Channel-section rims meet at mitred right-angled corners around the openings of a case. A hidden piece must line up the two lengths and hold them together.

- Each channel is 3.5 mm wide inside, between walls 1 mm thick. Datum is the outer corner, so the groove runs from 1 to 4.5 mm on both legs.
- Across the groove's depth there is 1.6 mm between its root and the edge of the panel that is pushed in afterwards.
- The channel's inner walls meet in a sharp corner at 4.5 mm.
- The part is glued in, and the panel then shuts it in for good.
- At the worst corner, lifting the case puts 75 N across the joint.
- It is never seen, and stays dry indoors.
- Each case has twelve: 720,000 a year.

With only 1.6 mm of depth and 720,000 wanted, this is a flat L blanked from strip. Galvanised DX51D, 1.5 mm thick, fits the depth with 0.1 mm to spare and needs no plating afterwards. Tumbling takes off the burrs.

The legs are 3.3 mm wide, which leaves 0.1 mm on each side in the groove: enough to push in, and close enough to line up the rims. They reach 20 mm from the outer corner, for a long glued overlap.

The weakest section is a leg beside the relief in the inner corner, 2.3 x 1.5 mm. A pull of 75 N along this leg stretches it with 75 / 3.45 = 22 MPa, but also bends it, because the other leg takes the pull crosswise. The stiff channel bears on that other leg where its straight edge begins, 6 mm from the outer corner, and the middle of the weak section lies at 2.25 mm. The lever is 3.75 mm and the moment 75 x 3.75 = 281 Nmm. With a section modulus of 1.5 x 2.3² / 6 = 1.32 mm³ that adds 213 MPa, 235 MPa in all.

DX51D is sold without a guaranteed yield strength, so it is not sure to bear this. Before the key is made, the strip must be changed to galvanised S350GD, also 1.5 mm thick, which yields at 350 MPa or more: 1.5 times the stress.

That relief is round, of 1 mm radius. Without it, a rounding of more than about 0.35 mm left there by the blanking tool would ride on the sharp corner of the channel and hold the mitre open. The other corners are rounded 0.75 mm, so the key starts easily into the groove.

The model, in OpenSCAD:

```openscad
// Corner key.

$fn = 96;

WALL = 1;  // of all profiles

// a steel key lies in the root of the grooves across each mitre
KEY_L = 20;
KEY_T = 1.5;
KEY_PLAY = 0.1;
KEY_RELIEF = 1;

FOIL = 0.4;
BOARD = 2.5;
LINING = 0.3;
PANEL = FOIL + BOARD + LINING;
GLUE_GAP = 0.3;
RIM_W = PANEL + GLUE_GAP + 2 * WALL;

near = WALL + KEY_PLAY;
far = RIM_W - WALL - KEY_PLAY;

module key_profile() {
    difference() {
        polygon([
            [near, near],
            [KEY_L, near],
            [KEY_L, far],
            [far, far],
            [far, KEY_L],
            [near, KEY_L]
        ]);
        translate([far, far])
            circle(r = KEY_RELIEF);
    }
}

module key() {
    linear_extrude(height = KEY_T, center = true)
        offset(r = KEY_T / 2)
            offset(delta = -KEY_T / 2)
                key_profile();
}

key();
```
